A steam autoclave hangs its hot vessel in a sheet-metal cabinet on castors. This part closes the cabinet's top and carries the vessel. Datum: the vessel's axis and the underside of the deck sheet, x to the right, y to the rear.

- The deck lies on it. Vessel, water and load, up to 70 kg, stand on four spacers on the deck, held by M6 screws from below at x, y = ±142.5 mm.
- The vessel is lowered in from above; its sockets reach 191.5 mm from the axis.
- The safety valve's grommet needs a 30 mm hole at x -166, y 166.
- The panels' inner faces lie 229 mm from the axis on all four sides. Front and rear panels carry this part.
- The panels' upright lips fill x ±218 to ±229, y ±155.6 to ±158.4, and must pass it.
- Water is spilled daily.
- 2,000 a year, without dedicated tools. Skilled welders are scarce.

The frame has to carry 70 kg round a hole that takes up most of its area. I make it from 2 mm stainless 304, laser-cut and folded, which needs no tool of its own. Painted steel would rust at its cut edges under daily spills.

The hole is 386 mm across, so the vessel's sockets pass with 1.5 mm to spare. At the middle of each side that leaves only 36 mm of plate. Skirts folded down to 25 mm overall stiffen these narrow strips, and give flat faces for spot-welding to the front and rear panels.

The skirts stop 5 mm short of each corner, so the folds don't collide and no corner is welded. The screws sit on the diagonals, where the plate is widest, in 6.6 mm holes. The plate round each bears about 70 x 9.81 / 4 = 172 N.

Four notches, 6 mm wide and 12 mm deep, let the panels' lips through with 1 mm left at their tips.

The part in FreeCAD (millimetres):

```python
"""Top frame, drawn upside down: z = 0 is the face that the deck lies on, z points down and y to the front."""

from math import cos, radians, sin

import FreeCAD as App
import Part
from FreeCAD import Vector

WIDTH = 460
HALF = WIDTH / 2
SKIN = 1
PLATE = 2
INSIDE = HALF - SKIN
SEAM_Y = 157
TRAY_H, NOTCH_W, NOTCH_DEPTH = 25, 6, 12
DECK_HOLE, RELIEF_HOLE = 386, 30
MOUNT_R = 201.5
RELIEF_PORT = (135, 765)
RELIEF_R = 235


def polar(r, angle, z=0):
    return Vector(r * cos(radians(angle)), r * sin(radians(angle)), z)


def rounded_block(width, length, bottom, top, radius):
    """A block along y, its two long lower edges rounded."""
    block = Part.makeBox(width, length, top - bottom, Vector(-width / 2, -length / 2, bottom))
    edges = [e for e in block.Edges
             if abs(e.CenterOfMass.z - bottom) < 1e-6 and abs(e.CenterOfMass.y) < 1e-6]
    return block.makeFillet(radius, edges)


def folded(side, length, height, t):
    """A sheet with two walls, bent at an inner radius of one thickness."""
    outer = rounded_block(side, length, 0, height, 2 * t)
    inner = rounded_block(side - 2 * t, length, t, height, t)
    return outer.cut(inner)


def tray(side, height, t):
    sheet = folded(side, side - 5 * t, height, t)
    crossing = sheet.rotated(Vector(0, 0, 0), Vector(0, 0, 1), 90)
    return sheet.fuse(crossing).removeSplitter()


def frame_tray(t):
    """A tray inside the panels, notched for their lips."""
    notches = [
        Part.makeBox(2 * NOTCH_DEPTH, NOTCH_W, TRAY_H, Vector(x - NOTCH_DEPTH, y - NOTCH_W / 2, 0))
        for x in (-INSIDE, INSIDE)
        for y in (-SEAM_Y, SEAM_Y)
    ]
    return tray(2 * INSIDE, TRAY_H, t).cut(notches)


MOUNTS = [polar(MOUNT_R, 45 + 90 * k) for k in range(4)]
DECK_HOLES = [(Vector(0, 0, 0), DECK_HOLE), (polar(RELIEF_R, -RELIEF_PORT[0]), RELIEF_HOLE)] + [(p, 6.6) for p in MOUNTS]  # y to the front, so the grommet's hole lies at -y
blank = frame_tray(PLATE)

holes = [Part.makeCylinder(d / 2, TRAY_H, at) for at, d in DECK_HOLES]

result = blank.cut(holes).removeSplitter()
Part.show(result)
```
